Car parts lie on steel rests on a 12 mm fixture plate. The rests are 90 mm high, with soles of 50 x 50 mm, but the part must lie 100 mm above the plate. A foot under each sole makes up the height.

What it meets, from the centre of the sole:
- An M10 screw comes up through plate and foot into the rest, on the centre.
- Two of the feet stand 100 mm apart and must not touch.
- For the third, the plate's edge is 50 mm away.
- Load: up to 250 N downward.
- The part is earthed through rest, foot and plate, so current must pass through both faces.
- 180 a year, indoors.

This is a spacer that must conduct, so it is plain steel: 10 mm S235 plate, which is exactly the missing height and needs no machining on its faces. It is laser-cut, outline and hole together.

I make it 90 mm square with 6 mm corner radii. The pair that stands 100 mm apart keeps a 10 mm gap, and the third stays 5 mm inside the plate's edge. The outline extends 20 mm past the sole all round.

One 11 mm hole in the middle lets the M10 screw pass. The screw clamps plate, foot and rest together, so the foot has no fixing of its own. 250 N on a 50 x 50 mm sole is 0.1 MPa, which decides nothing.

It is painted like the rests, but its seats are masked. Painted faces would break the earth path.

The part in build123d (millimetres):

```python
"""Rest foot."""

import math
from build123d import *

REST_FOOT = (90, 10)
CLEAR = {3: 3.4, 4: 4.5, 5: 5.5, 6: 6.6, 8: 9, 10: 11, 12: 13.5, 16: 17.5, 20: 22}
MIDDLE = [(0, 0)]


def corners(w, h, at=(0, 0)):
    return [(at[0] + i * w / 2, at[1] + j * h / 2) for i, j in ((1, 1), (-1, 1), (-1, -1), (1, -1))]


def oblong(w, h, r, at=(0, 0)):
    return [(x, y, r) for x, y in corners(w - 2 * r, h - 2 * r, at)]


def outline(lobes, grow=0):
    """A closed line, anticlockwise, round circles (x, y, r) and along their tangents; a negative r is a hollow."""
    lobes = [(Vector(x, y), r + grow) for x, y, r in lobes]
    normals = []
    for (a, ra), (b, rb) in zip(lobes, lobes[1:] + lobes[:1]):
        way, lean = (b - a).normalized(), (ra - rb) / (b - a).length
        normals.append(way * lean + Vector(way.Y, -way.X) * math.sqrt(1 - lean * lean))
    edges = []
    for k, (c, r) in enumerate(lobes):
        come, go, (d, rd) = normals[k - 1], normals[k], lobes[(k + 1) % len(lobes)]
        edges += [Edge.make_tangent_arc(c + come * r, Vector(-come.Y, come.X), c + go * r), Edge.make_line(c + go * r, d + go * rd)]
    return Face(Wire(edges))


def slab(face, z0, z1, on=Plane.XY, mode=Mode.ADD):
    extrude(on.offset(z0) * face, amount=z1 - z0, dir=on.z_dir, mode=mode)


def rod(d, z0, z1, spots=MIDDLE, on=Plane.XY, mode=Mode.ADD):
    add([(on * Pos(x, y, min(z0, z1))) * Solid.make_cylinder(d / 2, abs(z1 - z0)) for x, y in spots], mode=mode)


def bore(d, z0, z1, spots=MIDDLE, on=Plane.XY):
    rod(d, z0, z1, spots, on, Mode.SUBTRACT)


w, t = REST_FOOT
with BuildPart() as foot:
    slab(outline(oblong(w, w, 6)), 0, t)
    bore(CLEAR[10], 0, t)

result = foot.part
```
